- Fixes an open three-cell battery holder to the flat plastic deck of a small robot car. Holder and cells weigh about 41 g.
- Datum: the middle of the holder's underside, which is 52.6 mm across the car and 37 mm along it.
- Free deck area: from 19.9 mm right to 16.0 mm left, and from 8.6 mm ahead to 17.3 mm behind. Locating keys, lead guides and a cable opening lie outside it.
- Under the holder, the lead guides stand 1.2 mm off the deck and two screw heads 0.3 mm. The keys are 2.4 mm high and must still enter the holder's 1.1 mm floor.
- Prising out a cell can lift the holder with about 20 N.
- The holder has to come off for repairs, without damage to either plastic part; 50,000 a year.

The holder must stay put for pupils yet come off for repair, which suits double-sided foam tape: it holds over an area and can be peeled. A steel-rule die cuts it from the roll, so there is no mould to pay for.

Thickness is squeezed from both sides. It must exceed the 1.2 mm lead guides, and leave the 2.4 mm keys some depth in the holder's floor. At 1.5 mm the guides clear by 0.3 mm and the keys enter by 0.9 mm.

The rectangle is 31 x 24 mm and fits the free area with its centre 3.6 mm behind the holder's. It gives about 740 mm², so a 20 N lift averages 0.027 MPa on the adhesive. The worst place to prise is the holder's end at the front cell, which lies 11.6 mm ahead of the holder's middle and so 15.2 mm ahead of the tape's. There it reaches 0.027 + 20 x 26.3 / (24 x 31² / 6) + 20 x 15.2 / (31 x 24² / 6) = 0.27 MPa at the tape's front corner, which is to be tested. Corners have a 2 mm radius, as a sharp corner is where tape starts to lift. Being symmetrical, it can be laid either way up and end for end, but not a quarter turn round: its 31 mm would overrun the 25.9 mm that is free along the car.

The part in build123d (millimetres):

```python
"""Holder pad. Double-sided foam tape under the holder

The origin is the middle of the tape's underside, on the deck: 3.6 mm behind the middle of the holder's underside and 1.5 mm below it. x runs across the car.
"""

from build123d import *

PAD_SIZE = (31, 24, 1.5)
PAD_R = 2

with BuildPart() as pad:
    with BuildSketch():
        RectangleRounded(*PAD_SIZE[:2], PAD_R)
    extrude(amount=PAD_SIZE[2])

result = pad.part
```
